An uncut cable is led into a buried canister as a doubled loop, and this part is its way in: a clear opening 60 mm wide and 21 mm high. It passes through a 4 mm plate of 316L stainless, and needs at least 45 mm of straight outside for a heat-shrink sleeve. A row of 21.3 mm round entries has its axes 32 mm above this one's, with 8 mm to be kept between them. Inside, it must clear a 111 mm bore whose axis lies 25 mm above. The cable may push its outer end aside with 250 N and must not be scratched as it is pulled in. The ground is wet and salty; 2,000 a year.

A single section throughout lets this be cut from flattened tube, with no machining of the oval. The tube is 316L with a 1.5 mm wall, 63 x 24 mm outside, which leaves exactly the 60 x 21 mm opening. Its rounded ends have no corners that could split a shrinking sleeve.

The push is mild here: even across the flat way, 250 N at 54 mm from the weld gives about 8 MPa.

Of the 56 mm length, 50 mm stands outside for the sleeve, 4 mm lies in the plate and 2 mm stands proud inside as the leg for a weld. No bead is then needed outside. After sawing, tumbling rounds the end edges to 0.3 mm, inside and outside, so they do not cut the sheath.

CAD program (CadQuery, mm):

```python
"""Oval port."""

import cadquery as cq

BASE_T = 4
PORT_OUT = 50
PORT_IN = 2  # proud of the inner face by the weld's leg
PORT_CHAMFER = 0.3
OVAL_W = 63
OVAL_H = 24
OVAL_WALL = 1.5
PORT_L = PORT_OUT + BASE_T + PORT_IN

port = (
    cq.Workplane("XY")
    .slot2D(OVAL_W, OVAL_H)
    .slot2D(OVAL_W - 2 * OVAL_WALL, OVAL_H - 2 * OVAL_WALL)
    .extrude(PORT_L)
    .faces("|Z")
    .edges()
    .fillet(PORT_CHAMFER)  # tumbled
)

result = port
```
